Fog rises from a pot through a 56.4 mm hole in a 6 mm aluminium deck into an upright PVC pipe, 50 mm outside and slightly oval, that is lowered in from above and held at its top. This part joins pipe and deck without leaking. From the deck's top face, the pipe's end hangs at +9 mm and may grow 3 mm lower with warmth. The pot's lid lies at -16 mm with a 48 mm outlet, ringed by foam with a 56 mm opening. A blower stands 38 mm from the pipe's axis, and a plate lies 52 mm above the deck. Condensate must drip back into the pot. We build 200 a year.

The pipe has to slide as it grows, so the joint is an O-ring rather than cement. PVC rod, turned, stands the disinfectant and gives a round groove.

The bore is 50.8 mm, which accepts an oval pipe, and a 4 mm chamfer at the mouth catches its end as it comes down blind. The seat lies 6 mm above the deck, leaving the 3 mm for growth. A 3 mm cord in a 55 mm groove round the 50 mm pipe is squeezed by 17%.

The head is 68 mm across, 4 mm clear of the blower, and 41 mm high, under the plate. It rests on the deck in sealant. The 56 mm foot passes through the deck and 4 mm into the foam's opening, to 10 mm below the deck's top. Its 44 mm bore is narrower than the lid's 48 mm outlet, so drips fall through.

The part in CadQuery (millimetres):

```python
"""Riser socket. Stands in the deck. Its wide mouth catches the riser, and its foot drips the condensate into the pot."""

import cadquery as cq

RISER_D = 50
RISER_BORE = 44
SOCKET_PLAY = 0.2
SOCKET_D, SOCKET_DROP, SOCKET_HEAD_D, SOCKET_HEAD_H, SOCKET_SEAT, SOCKET_BORE, SOCKET_LEAD, SOCKET_RING_Z = 56, 10, 68, 41, 6, 50.8, 4, 26  # the bore takes oval pipe
GROOVE_W = 4
GROOVE_DEPTH = 2.4

SOCKET_R = (RISER_D + SOCKET_PLAY) / 2
SOCKET_PROFILE = [
    (RISER_BORE / 2, -SOCKET_DROP),
    (SOCKET_D / 2 - 1, -SOCKET_DROP),
    (SOCKET_D / 2, -SOCKET_DROP + 1),
    (SOCKET_D / 2, 0),
    (SOCKET_HEAD_D / 2, 0),
    (SOCKET_HEAD_D / 2, SOCKET_HEAD_H - 1),
    (SOCKET_HEAD_D / 2 - 1, SOCKET_HEAD_H),
    (SOCKET_BORE / 2 + SOCKET_LEAD, SOCKET_HEAD_H),
    (SOCKET_BORE / 2, SOCKET_HEAD_H - SOCKET_LEAD),
    (SOCKET_BORE / 2, SOCKET_RING_Z + GROOVE_W),
    (SOCKET_R + GROOVE_DEPTH, SOCKET_RING_Z + GROOVE_W),
    (SOCKET_R + GROOVE_DEPTH, SOCKET_RING_Z),
    (SOCKET_BORE / 2, SOCKET_RING_Z),
    (SOCKET_BORE / 2, SOCKET_SEAT),
    (RISER_BORE / 2, SOCKET_SEAT),
]

result = cq.Workplane("XZ").polyline(SOCKET_PROFILE).close().revolve(360, (0, 0, 0), (0, 1, 0))
```
